- Winds the rope that lifts a patient.
- Rope: 8 mm, with a stop sleeve of 14 × 20 mm potted on its end. 1,200 mm are wound in and out, and three turns must always stay on.
- Datum on the shaft's axis: 36 mm in front of the gearbox face.
- Shaft: 25 mm, reaching to +39 mm, with an 8 mm key from -25 to +25.
- The cabinet wall is at +98 mm.
- The rope runs down to a sheave in line with the datum. The sheave's axis moves between 205 and 405 mm below the shaft's, and is highest under a hanging patient.
- Two 24 mm rollers keep the rope down with 0.5 mm of play, their axes 60.5 mm from the shaft's. From the gearbox to -26 mm their necks are only 14 mm thick.
- Load: 135 kg hanging; a caught fall may reach 2.7 kN. The gear motor gives 100 Nm.
- The sleeve must be replaceable, and the rope must not pile up.
- 60 a year, indoors.

The rollers put the rope's centre at 44 mm radius, where the patient asks 1,324 × 0.044 = 58 Nm. A turn takes 276 mm of rope, so 1,200 mm and three spare turns make 7.3 turns.

I turn the drum from 6061-T6 and cut a helical groove of 8.5 mm pitch like a thread. That needs 62 mm; the barrel is 82 mm long. The groove has a 4.5 mm floor and 60 degree flanks, so the rope rests on three lines, and neighbouring turns stay 0.5 mm apart.

With the rope's hole 51 mm from the datum, a rope wound right in with a patient hanging would leave the drum 11.4 mm to the gearbox side of the sheave. Over 205 mm that is 3.2 degrees, and the groove's own slant adds 1.8: 5 degrees, where 4 is the usual limit, and the rope would lean on the turn beside it. So the groove, the rope's hole, the sleeve's bore and its set screw lie 4 mm further from the gearbox, with the hole at 55 mm; that leaves 7.4 mm and 3.8 degrees. Paid right out, with the harness empty, the rope leaves 29.5 mm to the other side; over 405 mm that is 4.2 degrees, and less the slant 2.4.

The rope's end enters through a 9 mm hole that widens to 14.5 mm over a drilled cone. The sleeve bears on that cone, and an M6 set screw keeps it there when the rope is slack. The rope bends 55 degrees into the 9 mm hole, and a sharp edge there would cut it; a 9 mm ball cutter rounds the mouth to a 3 mm radius, which runs out into the groove's floor.

A 104 mm flange guards the gearbox side; it passes under the rollers' thin necks. The bore has a keyway, and an M8 set screw holds the drum along the shaft. In a fall the key's flank sees about 63 MPa.

The model, in build123d:

```python
"""Winch drum."""

import itertools
import math
from build123d import *

def polar(radius, angle, centre=(0, 0)):
    return centre[0] + radius * math.cos(math.radians(angle)), centre[1] + radius * math.sin(math.radians(angle))


X = Vector(1, 0, 0)
Z = Vector(0, 0, 1)
CUT = Mode.SUBTRACT
LEAD_IN = 0.5
WHEEL_KEY = (8, 7, 18)  # DIN 6885 A
ROPE_D = 8
WINCH_R = 44
DRUM_SCREW_Z, ROPE_TURNS, ROPE_PITCH = -22, 6, 8.5  # three turns stay on with all the rope paid out; it runs off within 4 degrees of its groove
BARREL_D, BARREL_Z, DRUM_FLANGE, DRUM_RELIEF = 86, (-16, 66), (104, 4), (79, 13)
ROPE_GROOVE, ROPE_GROOVE_ANGLE, ROPE_BED = 4.5, 60, WINCH_R - ROPE_D / 2  # its floor's width and radius
ROPE_STOP, ROPE_STOP_DEPTH, ROPE_STOP_WAY = (14, 20), 28, 145  # the sleeve on the rope's end, and its seat in the drum
ROPE_SEAT = (ROPE_STOP[0] + 0.5 - ROPE_D) / 2 / math.tan(math.radians(118 / 2))  # the drill's cone
ROPE_SHIFT = 4  # of groove and anchorage, away from the gearbox
ROPE_ENTRY = (ROPE_BED, 0, ROPE_TURNS * ROPE_PITCH + ROPE_SHIFT)
ROPE_MOUTH = (3, 5.4, -100)  # the rounding where the rope turns into its hole, how far out the bend's corner lies, and the way from there along the groove


def at(point, z=Z, x=None):
    """The place at point whose own Z runs along z."""
    return Plane(origin=point, x_dir=x, z_dir=z).location


def spot(place, *point):
    return (place * Pos(*point)).position if point else place.position


def way_of(place, way=Z):
    return spot(place, *way) - spot(place)


def chain(corners, radii, closed):
    """Lines from corner to corner, joined by arcs of the given radii."""
    corners, ends = [Vector(c) for c in corners], []
    for k, (here, radius) in enumerate(zip(corners, radii)):
        if not radius:
            ends.append((here, None, here))
            continue
        back, on = ((corners[(k + step) % len(corners)] - here).normalized() for step in (-1, 1))
        half = math.radians(back.get_angle(on)) / 2
        reach, crown = radius / math.tan(half), radius / math.sin(half) - radius
        ends.append((here + back * reach, here + (back + on).normalized() * crown, here + on * reach))
    edges = []
    for k, (first, middle, last) in enumerate(ends):
        if middle is not None:
            edges.append(Edge.make_three_point_arc(first, middle, last))
        following = ends[(k + 1) % len(ends)][0]
        if (closed or k < len(ends) - 1) and (following - last).length > 1e-5:
            edges.append(Edge.make_line(last, following))
    return Wire(edges)


def outline(points):
    """The sketch inside the corners (x, y) or (x, y, radius)."""
    return Face(chain([p[:2] for p in points], [p[2] if len(p) > 2 else 0 for p in points], True))


def bosses(diameter, points, way, length, mode=Mode.ADD):
    with Locations(*(at(p, way) for p in points)):
        Cylinder(diameter / 2, length, align=(Align.CENTER, Align.CENTER, Align.MIN), mode=mode)


def holes(diameter, points, way, depth):
    bosses(diameter, points, way, depth, CUT)


def spun(profile, mode=Mode.ADD):
    """Revolves the outline (radius, z) about Z."""
    revolve(Plane.XZ * outline(profile), Axis.Z, mode=mode)


def turned(steps, bores=(), start=0, edge=LEAD_IN):
    """A round piece along Z from steps and bores (diameter, length), with its edges chamfered."""
    def run(sizes):
        ends = [start, *(start + v for v in itertools.accumulate(length for _, length in sizes))]
        return [(d / 2, z) for (d, _), a, b in zip(sizes, ends, ends[1:]) for z in (a, b)]
    outer = run(steps)
    inner = run(bores) if bores else [(0, start), (0, outer[-1][1])]
    corners, profile = [Vector(p) for p in outer + inner[::-1]], []
    for k, here in enumerate(corners):
        back, on = corners[k - 1] - here, corners[(k + 1) % len(corners)] - here
        if here.X > 0 and on.cross(back).Z > 0 and min(back.length, on.length) > 2 * edge:
            profile += [here + back.normalized() * edge, here + on.normalized() * edge]
        else:
            profile.append(here)
    spun([(p.X, p.Y) for p in profile])


def keyway(bore, key, start, end):
    """The room of a hub's keyway toward +X, DIN 6885."""
    return Solid.make_box(bore / 2 + key[1] / 2 - 0.2, key[0], end - start, Plane((0, -key[0] / 2, start)))


def rope_anchor():
    """The cone seat in the winch drum that the rope's stop sleeve bears on: own Z along the rope's end, own X outward."""
    return at(ROPE_ENTRY, polar(1, ROPE_STOP_WAY), polar(1, ROPE_STOP_WAY - 90)) * Pos(0, 0, ROPE_STOP_DEPTH)


grooved = True

(low, high), anchor, deep = BARREL_Z, rope_anchor(), BARREL_D / 2 + 0.2 - ROPE_BED
steps = [DRUM_FLANGE, DRUM_RELIEF, (BARREL_D, high - low)]
length = sum(v for _, v in steps)
half = [(ROPE_BED, ROPE_GROOVE / 2), (ROPE_BED + deep, ROPE_GROOVE / 2 + deep * math.tan(math.radians(ROPE_GROOVE_ANGLE / 2)))]
turn = Solid.sweep(Plane.XZ * outline([*((r, -z) for r, z in half), *half[::-1]]), Edge.make_helix(ROPE_PITCH, ROPE_PITCH, ROPE_BED), is_frenet=True)
with BuildPart() as p:
    turned(steps, [(25.03, length)], start=high - length)
    holes(8, [(0, 0, DRUM_SCREW_Z)], -X, WINCH_R)
    # The rope's hole runs from the cone straight out to its rounded mouth, and there along the groove
    corner, radius = spot(anchor, 0, 0, -ROPE_STOP_DEPTH - ROPE_MOUTH[1]), (ROPE_D + 1) / 2
    section = Face(Wire.make_circle(radius, Plane(origin=spot(anchor), x_dir=way_of(anchor, X), z_dir=-way_of(anchor))))
    sweep(section, chain([spot(anchor), corner, corner + Vector(polar(30, ROPE_MOUTH[2]))], [0, ROPE_MOUTH[0] + radius, 0], False), mode=CUT)
    holes(ROPE_STOP[0] + 0.5, [spot(anchor)], way_of(anchor), BARREL_D)
    holes(6, [spot(anchor, 0, 0, ROPE_STOP[1] / 4)], way_of(anchor, X), WINCH_R)
    add(keyway(25, WHEEL_KEY, high - length, high), mode=CUT)
    if grooved:
        with Locations(anchor):
            Cone(ROPE_D / 2, ROPE_STOP[0] / 2 + 0.25, ROPE_SEAT, align=(Align.CENTER, Align.CENTER, Align.MAX), mode=CUT)
        for k in range(math.floor(low / ROPE_PITCH) - 1, math.ceil(high / ROPE_PITCH)):
            add(Pos(0, 0, k * ROPE_PITCH + ROPE_SHIFT) * turn, mode=CUT)

result = p.part
```
